- Carries a clamped row of battery cells, 27 kg, and slides with it endwise into a tubular housing.
- x counts from the housing's middle, y from mid-depth, z from the top of two rails at y ±75.
- Walls at y ±145; guide lips reach in to y ±137 at z 2.5.
- End plates have inner faces at x ±279. The left one takes M5 screws at y ±107, z 13.5. The right one must seat on the housing despite 0.9 mm of scatter.
- Rails: tapped M5 at x 196.
- Row: M6 bolts from below at x -261.25 and 165.25, y ±45; its length varies by 1 mm.
- A connector, 52 x 132 mm, later slides in from the right at this level, to x 228.
- Two M6 earth studs at x 216 and 244, y 112.
- Transport at 2 g: 27 x 2 x 9.81 = 530 N, any direction.
- 250,000 a year.

The tray must slide in loaded and then be held at both ends, though the far end can't be reached from inside. I stamp it from 1.5 mm galvanised steel and turn up four stops, 50 mm wide.

- **Left stops:** these lie on the end plate, and 6.4 mm holes take M5 clinch nuts, so the screws go in from outside. If these two alone held 530 N, each stop would see 265 N x 12.75 mm on 50 x 1.5²/6 = 18.75 mm³, or 180 MPa, against about 220 MPa yield.
- **Right stops:** 1 mm short of their plate, so the plate always seats on the housing. They only catch a tray that has slipped.
- **Slots:** 7.5 x 5.5 mm over the rails' threads, and 8.6 x 6.6 mm at the row's left bolts, for scatter in length. The right bolts have round holes and fix the row.
- **Notch:** 140 mm wide from x 200 and open to the right, so the connector can slide in afterwards.
- **Width:** 288 mm, 1 mm clear of each wall and under the guide lips.

The model, in CadQuery:

```python
"""Cell tray."""

import cadquery as cq

CLEAR = {3: 3.4, 4: 4.5, 5: 5.5, 6: 6.6, 8: 9, 10: 11}  # clearance holes
CLINCH_HOLE = {5: 6.4, 6: 8.7}
SHELL_L = 554
PORT_Y = 75
SPONGE_SET = 2
TRAY_L, TRAY_W, TRAY_T, TRAY_NOTCH = 550, 288, 1.5, (150, 140, 5)
STOP_Y, STOP_W, STOP_H, STOP_SCREW = 107, 50, 22, 12  # four turned-up stops, each between two screws of a sealing plate
STOP_PLAY = 1  # at the end that is not screwed, so that both plates seat on the shell
STUD_D, EARTH_STUDS = 6, [(244, 112), (216, 112)]
HOLD_DOWN_X = 196
CELLS = 16
CELL_T = 24
CUSHION_SET = 1.5
LINER_T = 1
STACK_X = -48  # leaves a bay for the connectors
PRESS_T = 18
PRESS_BOLT_Y = 45
STACK_PLAY = 1
CELL_PITCH = CELL_T + CUSHION_SET
ROW_L = CELLS * CELL_PITCH - CUSHION_SET
PRESS_X = ROW_L / 2 + LINER_T
SEAT_X = PRESS_X + PRESS_T / 2


def across(y, x=0):
    return [(x, -y), (x, y)]


HOLD_DOWNS = across(PORT_Y, HOLD_DOWN_X)

# Slides on a shell's rails; z = 0 is its upper face. The stops on the left are screwed to the sealing plate.
stop = SHELL_L / 2 + SPONGE_SET - TRAY_T / 2
left, right = -stop, stop - STOP_PLAY

# A strip with both ends turned up
strip = (
    cq.Workplane("XZ", origin=(0, STOP_W / 2, 0))
    .polyline([
        (left - TRAY_T / 2, STOP_H),
        (left - TRAY_T / 2, -TRAY_T),
        (right + TRAY_T / 2, -TRAY_T),
        (right + TRAY_T / 2, STOP_H),
        (right - TRAY_T / 2, STOP_H),
        (right - TRAY_T / 2, 0),
        (left + TRAY_T / 2, 0),
        (left + TRAY_T / 2, STOP_H),
    ])
    .close()
    .extrude(STOP_W)
    .edges("|Y").edges("<<Z[-2]").fillet(TRAY_T)
    .edges("|Y and <Z").fillet(2 * TRAY_T)
)

clinch_holes = (
    cq.Workplane("YZ", origin=(left, 0, 0))
    .pushPoints([(-STOP_Y, STOP_SCREW), (STOP_Y, STOP_SCREW)])
    .circle(CLINCH_HOLE[5] / 2)
    .extrude(TRAY_T, both=True)
)

notch_l, notch_w, notch_r = TRAY_NOTCH
notch = (
    cq.Workplane("XY", origin=(TRAY_L / 2, 0, 0))
    .rect(notch_l, notch_w)
    .extrude(-TRAY_T)
    .edges("|Z").fillet(notch_r)
)

tray = (
    cq.Workplane("XY")
    .rect(TRAY_L, TRAY_W)
    .extrude(-TRAY_T)
    .edges("|Z").fillet(4)
    .union(strip.translate((0, -STOP_Y, 0)))
    .union(strip.translate((0, STOP_Y, 0)))
    .cut(clinch_holes)
    .cut(notch)
)

tray = (
    tray
    .pushPoints(EARTH_STUDS).circle(STUD_D / 2).cutBlind(-TRAY_T)
    .pushPoints(HOLD_DOWNS).slot2D(CLEAR[5] + 2 * STACK_PLAY, CLEAR[5]).cutBlind(-TRAY_T)
    .pushPoints(across(PRESS_BOLT_Y, STACK_X + SEAT_X)).circle(CLEAR[6] / 2).cutBlind(-TRAY_T)
    .pushPoints(across(PRESS_BOLT_Y, STACK_X - SEAT_X))
    .slot2D(CLEAR[6] + 2 * STACK_PLAY, CLEAR[6]).cutBlind(-TRAY_T)
)

result = tray
```
